Please design the swinging block of a model's retract: it holds the leg, and a sliding nut turns it through 90 degrees. Datum is the pivot axis, with the leg down along +y and folding to +x.

The pivot is 6.97 mm, with an 8 mm collar, 0.6 thick, flat at 3.6 mm, at one cheek. Housing bosses stand 13.2 mm apart. The leg's 5 mm pin enters from outside. The nut is a cross pin, 4.9 mm round with flats 4.3 apart and 9.2 mm wide; it slides along y = -12 to x = ±13.75, on a 2.85 mm screw that runs through the block's path. A cam on the nut starts 4.6 mm from the middle. Housing ledges at y = -6.9 begin at x = ±14.1.

At both ends the leg must hold 3.2 N m either way without loading the screw. 6,000 a year, greased.

The nut does two jobs. Up to about 12 mm it works in a 5.3 mm fork slot and turns the block. Beyond that it slides under a flat on one prong, whose back meets the housing's ledge. The leg is then trapped both ways, with 3,200 / 14 = 230 N on the prong, about 16 MPa in shear.

The fork is 9 mm wide, to pass inside the cam, and a slot at least 3.4 mm wide lets the screw through over the whole swing. The body is 13 mm wide with a 14.75 mm quadrant front, pocketed down to a 6.7 mm web to save zinc.

Milling this shape 6,000 times a year would be slow. Die casting forms it with slides for the screw's slot and the pin's hole, and only the 7 mm and 5.03 mm bores are reamed. The collar's recess, with its flat, sets the pivot's angle.

CAD program (CadQuery, mm):

```python
"""Trunnion."""

import math
import cadquery as cq

DRAFT = 1
FIT, CHAMFER = 0.1, 0.3  # round what lies in a moulded pocket; lead-ins
SCREW_Y = -12  # lead screw and motor, behind the pivot
MOTOR_H = 10
LEDGE_Y = SCREW_Y + MOTOR_H / 2 + FIT  # over the motor; the fork's prongs stop under it
TRUNNION_W, QUADRANT_R, HUB_R = 13, 14.75, 5.5
RIM, RIB = 1.3, 1.1
WEB = 6.7  # between the pockets
SEAM_H, SEAM_W = 0.1, 0.4  # the die's parting, along the back
FORK_W, FORK_STEP_Y, PRONG_X, PRONG_ROOT_X = 9, -3.5, 15.2, 13.8
SCREW_SLOT_W, SCREW_SLOT_R = 3.4, 10.2  # lets the lead screw through the fork
PIVOT_BORE = 7
PIVOT_COLLAR_D = 8
PIVOT_COLLAR_T = 0.6
PIVOT_FLAT = 3.6
FORK_SLOT = 5.3
NUT_FLATS = 4.3
PIN_BORE = 5.03


def leg(r, a):
    """The second coordinate of a point on a circle about the origin."""
    return math.sqrt(r**2 - a**2)


def polar(r, angle):
    return r * math.cos(angle), r * math.sin(angle)


def corners(face, *points):
    """The corners of a face that lie nearest to these points."""
    return [min(face.Vertices(), key=lambda v: math.dist((v.X, v.Y), p)) for p in points]


def screw_slot():
    """Room for the lead screw over the whole swing, drafted toward -y."""
    top, bottom, slope = 12, -30, math.tan(math.radians(DRAFT))
    narrow, wide = SCREW_SLOT_W / 2, SCREW_SLOT_W / 2 + (top - bottom) * slope
    outline = (
        cq.Workplane("XY")
        .polyline([(-20, -SCREW_SLOT_R), (SCREW_SLOT_R * (1 - slope), -SCREW_SLOT_R), (SCREW_SLOT_R + 20 * slope, 20), (-20, 20)])
        .close()
        .val()
    )
    hub = cq.Face.makeFromWires(outline)
    hub = hub.fillet2D(SCREW_SLOT_R - 0.2, corners(hub, (20, -20)))
    return (
        cq.Workplane("YZ", origin=(-12, 0, 0))
        .polyline([(bottom, -wide), (top, -narrow), (top, narrow), (bottom, wide)])
        .close()
        .extrude(32)
        .cut(cq.Workplane(obj=hub).extrude(4, both=True))
    )


def pivot_collar(play):
    """The collar's pocket, open toward +z."""
    r, flat = PIVOT_COLLAR_D / 2 + play, PIVOT_FLAT + play
    return (
        cq.Workplane("XY", origin=(0, 0, TRUNNION_W / 2 - PIVOT_COLLAR_T))
        .moveTo(-leg(r, flat), flat)
        .threePointArc((0, -r), (leg(r, flat), flat))
        .close()
        .extrude(PIVOT_COLLAR_T, taper=-DRAFT)
    )


def quadrant():
    """The upper half of the quadrant; its lower edge lies within the fork."""
    end_y = -6
    outline = (
        cq.Workplane("XY")
        .moveTo(-HUB_R, 1)
        .lineTo(leg(QUADRANT_R, end_y), end_y)
        .threePointArc(polar(QUADRANT_R, math.pi / 4), (0, QUADRANT_R))
        .lineTo(-HUB_R, QUADRANT_R)
        .close()
        .val()
    )
    face = cq.Face.makeFromWires(outline)
    face = face.fillet2D(0.5, corners(face, (-HUB_R, QUADRANT_R)))
    return cq.Workplane(obj=face).extrude(TRUNNION_W / 2, taper=DRAFT)


def fork():
    """The upper half of the hub and the fork; its top edge lies within the quadrant."""
    flat_y, half = SCREW_Y + NUT_FLATS / 2, FORK_SLOT / 2
    corner_x = -flat_y + half * math.sqrt(2)
    root = (-SCREW_Y - 0.2) / math.sqrt(2)  # centre of the slot's round end
    side = half / math.sqrt(2)
    heel = (leg(QUADRANT_R, PRONG_ROOT_X), -PRONG_ROOT_X)
    touch_angle = math.atan2(heel[1], heel[0]) - math.acos(HUB_R / math.hypot(*heel))
    top_y = 3
    outline = (
        cq.Workplane("XY")
        .moveTo(PRONG_ROOT_X, top_y)
        .lineTo(-HUB_R, top_y)
        .lineTo(-HUB_R, 0)
        .threePointArc(polar(HUB_R, (touch_angle - math.pi) / 2), polar(HUB_R, touch_angle))
        .lineTo(*heel)
        .lineTo(-LEDGE_Y, -PRONG_ROOT_X)
        .lineTo(-LEDGE_Y, -PRONG_X)
        .lineTo(-flat_y, -PRONG_X)
        .lineTo(-flat_y, -corner_x)
        .lineTo(root - side, -side - root)
        .threePointArc((root - side, side - root), (root + side, side - root))
        .lineTo(corner_x, flat_y)
        .lineTo(PRONG_X, flat_y)
        .lineTo(PRONG_X, LEDGE_Y)
        .lineTo(PRONG_ROOT_X, LEDGE_Y)
        .close()
        .val()
    )
    face = cq.Face.makeFromWires(outline)
    face = face.fillet2D(0.5, corners(face, heel))
    face = face.fillet2D(0.3, corners(face, (PRONG_X, flat_y), (-flat_y, -PRONG_X), (PRONG_ROOT_X, LEDGE_Y), (-LEDGE_Y, -PRONG_ROOT_X)))
    return cq.Workplane(obj=face).extrude(TRUNNION_W / 2, taper=DRAFT)


def trunnion_body():
    """The trunnion with the leg down, before its bores. Each prong of the fork has a lock flat and a back that stops under a ledge."""
    body = quadrant().union(fork())
    top = cq.Workplane("XY", origin=(0, 0, TRUNNION_W / 2))

    # the fork is narrower, to pass inside the nut's cam
    notch_r = HUB_R - 0.6
    notch_x = leg(notch_r, FORK_STEP_Y)
    step = (
        cq.Workplane("XY", origin=(0, 0, TRUNNION_W / 2))
        .moveTo(-10, -20)
        .lineTo(20, -20)
        .lineTo(20, FORK_STEP_Y)
        .lineTo(notch_x, FORK_STEP_Y)
        .threePointArc((0, -notch_r), (-notch_x, FORK_STEP_Y))
        .lineTo(-10, FORK_STEP_Y)
        .close()
        .extrude((FORK_W - TRUNNION_W) / 2, taper=3)
    )
    body = body.cut(step)

    rim_r, low, left = QUADRANT_R - RIM, FORK_STEP_Y + RIM, RIM - HUB_R
    rib_foot = leg(HUB_R, RIB / 2)
    front = (
        top.moveTo(leg(HUB_R, low), low)
        .lineTo(leg(rim_r, low), low)
        .threePointArc(polar(rim_r, math.pi / 4), (RIB / 2, leg(rim_r, RIB / 2)))
        .lineTo(RIB / 2, rib_foot)
        .threePointArc(polar(HUB_R, math.pi / 4), (leg(HUB_R, low), low))
        .close()
        .val()
    )
    back = (
        cq.Workplane("XY", origin=(0, 0, TRUNNION_W / 2))
        .moveTo(-RIB / 2, rib_foot)
        .lineTo(-RIB / 2, rim_r)
        .lineTo(left, rim_r)
        .lineTo(left, leg(HUB_R, left))
        .threePointArc((left / 2, leg(HUB_R, left / 2)), (-RIB / 2, rib_foot))
        .close()
        .val()
    )
    for outline in (front, back):
        pocket = cq.Face.makeFromWires(outline)
        pocket = pocket.fillet2D(0.7, pocket.Vertices())
        body = body.cut(cq.Workplane(obj=pocket).extrude((WEB - TRUNNION_W) / 2, taper=3))
    body = body.edges(cq.selectors.BoxSelector((-20, -20, WEB / 2 - 0.01), (20, 20, WEB / 2 + 0.01))).fillet(0.4)

    # the seam
    seam_r = HUB_R + SEAM_H
    seam = (
        cq.Workplane("XY")
        .moveTo(0, QUADRANT_R - 0.5)
        .lineTo(-seam_r, QUADRANT_R - 0.5)
        .lineTo(-seam_r, 0)
        .threePointArc(polar(seam_r, -3 * math.pi / 4), (0, -seam_r))
        .close()
        .extrude(SEAM_W / 2, taper=15)
    )
    body = body.union(seam)
    body = body.union(body.mirror("XY"))
    return body.cut(screw_slot()).cut(pivot_collar(FIT / 2))  # takes the pivot's collar


pivot_bore = cq.Workplane("XY").circle(PIVOT_BORE / 2).extrude(TRUNNION_W, both=True)
pin_bore = cq.Workplane("XZ").circle(PIN_BORE / 2).extrude(-2 * QUADRANT_R)
pivot_lead_in = cq.Solid.makeCone(
    PIVOT_BORE / 2 + CHAMFER, PIVOT_BORE / 2, CHAMFER, cq.Vector(0, 0, -TRUNNION_W / 2), cq.Vector(0, 0, 1)
)
pin_lead_in = cq.Solid.makeCone(
    PIN_BORE / 2 + CHAMFER, PIN_BORE / 2, CHAMFER, cq.Vector(0, QUADRANT_R, 0), cq.Vector(0, -1, 0)
)

result = (
    trunnion_body()
    .cut(pivot_bore)
    .cut(pin_bore)
    .cut(cq.Workplane(obj=pivot_lead_in))
    .cut(cq.Workplane(obj=pin_lead_in))
)
```
